At the upper rim of a conical lampshade, this piece keeps the cloth wall round and carries it. The finished rim is to measure 120 mm across. From outside inward it consists of a cloth tape 0.2 mm thick, the wall at 0.4 mm, and then the piece itself, on which the wall lies straight; the tape runs on over the top and round the inner side of this piece, back to the wall below it. Three spokes of 2.5 mm steel wire reach it from inside and below, 120 degrees apart, and are joined to it for good. The wall and what hangs on it weigh about 0.1 kg. The air is dry and warmed by a bulb of up to 60 W; 10,000 are made a year.

A ring of round wire gives the tape a smooth edge to wrap and the spokes something to be welded to. I take 2.5 mm mild steel S235, the spokes' own size, so that one stock serves both and the resistance welds join equal sections.

The radius follows from the rim: 60 mm less 0.2 mm of tape, 0.4 mm of wall and half the wire, 1.25 mm, leaves 58.15 mm to the wire's centre. That is a length of 365 mm, rolled to a ring and butt welded. The frame is powder coated once the spokes are on.

The load, about 1 N shared by three spokes, is no test for this wire.

CAD program (CadQuery, mm):

```python
"""Top hoop."""

import cadquery as cq

SHADE_TOP_D = 120
WALL_T, WIRE = 0.4, 2.5  # cloth with its backing, which ends at the hoops, and the frame's wire
TAPE_T = 0.2
ROLL_R = WIRE / 2 + TAPE_T
TOP_HOOP = SHADE_TOP_D / 2 - ROLL_R - WALL_T

hoop = (
    cq.Workplane("XZ")
    .moveTo(TOP_HOOP, 0)
    .circle(WIRE / 2)
    .revolve(360, (0, 0, 0), (0, 1, 0))
)

result = hoop
```
